- Drives a robot's vertical axis from a servo motor by a toothed belt.
- Datum: the motor's mounting face.
- Shaft: 14 mm, with a shoulder 6 mm out and its end 30 mm out. An M5 thread in the end takes a clamping screw and a 42 mm disc, which also guides the belt's outer edge.
- Key: 5 mm wide, 12 long with round ends, standing 2 mm out of the shaft.
- Belt: 5 mm pitch, round H5M teeth, 12 wide, running from 18 to 30 mm out. It drives a 36-tooth pulley at a ratio of 1.8.
- Peak torque 3.8 N m, reversing; up to about 5,200 rev/min.
- Inside a closed cover. 500 a year.

A ratio of 1.8 to 36 teeth fixes 20 teeth, which makes the pulley 30.7 mm across. I turn it from 6061-T6: it is light on a motor that keeps reversing, and strong enough at the key. There 3.8 N m at 7 mm radius is 540 N on 7 × 2 mm of straight flank, or 39 MPa.

The body is 25 mm long, from the shaft's shoulder to 1 mm past the shaft's end, so the disc clamps the pulley and not the shaft. The teeth are 14 mm wide, 1 mm more than the belt on each side. One 2 mm flange is turned on at the motor's side. The other end stays open, so the grooves can be milled in from there up to the flange, and the disc closes it.

The keyway is broached right through. It leaves 3.6 mm of metal under the tooth roots.

The part in CadQuery (millimetres):

```python
"""Lift motor pulley. z = 0 is the end that the disc bears on, 31 mm out from the motor's mounting face; z points toward the motor."""

import math
import cadquery as cq

LEAD_IN = 0.5
J3_SERVO = {"shaft": 14, "key": 5}  # 400 W with brake
KEY_SINK = {5: 3, 6: 3.5}
BELT_PITCH = 5
BELT_LINE = 0.57
GROOVE_R, GROOVE_DEPTH, GROOVE_FLARE, TIP_R = 1.6, 2.16, 6, 0.5
TOOTH_W = 14
LIFT_TEETH = (20, 36)
PULLEY_H = 25


def polar(radius, angle):
    return radius * math.cos(math.radians(angle)), radius * math.sin(math.radians(angle))


def keyway(shaft, key, height):
    depth = shaft / 2 + key - KEY_SINK[key] + 0.3
    return cq.Workplane("XY").box(depth, key, height, centered=(False, True, False))


def pulley_radius(teeth):
    return round(teeth * BELT_PITCH / math.tau - BELT_LINE, 2)


def groove_centres(teeth):
    """Of the groove on +x: the centres of its root and of the tip beside it, and the way across its flank."""
    r, flank, across = pulley_radius(teeth), cq.Vector(polar(1, GROOVE_FLARE)), cq.Vector(polar(1, 90 + GROOVE_FLARE))
    root = cq.Vector(r - GROOVE_DEPTH + GROOVE_R, 0)
    beside = root + across * (GROOVE_R + TIP_R)
    return root, beside + flank * (math.sqrt((r - TIP_R) ** 2 - beside.dot(across) ** 2) - beside.dot(flank)), across


def grooves(teeth, width=TOOTH_W):
    """The grooves of a toothed pulley, from z = 0 up: a round root, flared flanks and rounded tips."""
    (root, tip, across), r = groove_centres(teeth), pulley_radius(teeth)
    outward = tip.normalized()
    crest = tip + outward * TIP_R
    tip_mid = tip + (outward - across).normalized() * TIP_R
    flank_out = tip - across * TIP_R
    flank_in = root + across * GROOVE_R
    groove = (
        cq.Workplane("XY")
        .moveTo(r + 1, -crest.y)
        .lineTo(crest.x, -crest.y)
        .threePointArc((tip_mid.x, -tip_mid.y), (flank_out.x, -flank_out.y))
        .lineTo(flank_in.x, -flank_in.y)
        .threePointArc((r - GROOVE_DEPTH, 0), (flank_in.x, flank_in.y))
        .lineTo(flank_out.x, flank_out.y)
        .threePointArc((tip_mid.x, tip_mid.y), (crest.x, crest.y))
        .lineTo(r + 1, crest.y)
        .close()
        .extrude(width)
        .val()
    )
    return cq.Workplane("XY").polarArray(0, 0, 360, teeth).eachpoint(lambda loc: groove.moved(loc))


def motor_pulley_profile(teeth):
    r = pulley_radius(teeth)
    return [(r, 0), (r, TOOTH_W), (r + 3, TOOTH_W), (r + 3, TOOTH_W + 2), (12.5, TOOTH_W + 2), (12.5, PULLEY_H - LEAD_IN), (12, PULLEY_H)]


teeth = LIFT_TEETH[0]

servo = J3_SERVO
bore_r = servo["shaft"] / 2
# A bore with a lead-in.
bore = [(bore_r + LEAD_IN, PULLEY_H), (bore_r, PULLEY_H - LEAD_IN), (bore_r, 0)]

pulley = (
    cq.Workplane("XZ")
    .polyline(motor_pulley_profile(teeth) + bore)
    .close()
    .revolve(360, (0, 0), (0, 1))
    .cut(keyway(servo["shaft"], servo["key"], PULLEY_H))
    .cut(grooves(teeth))
)

result = pulley
```
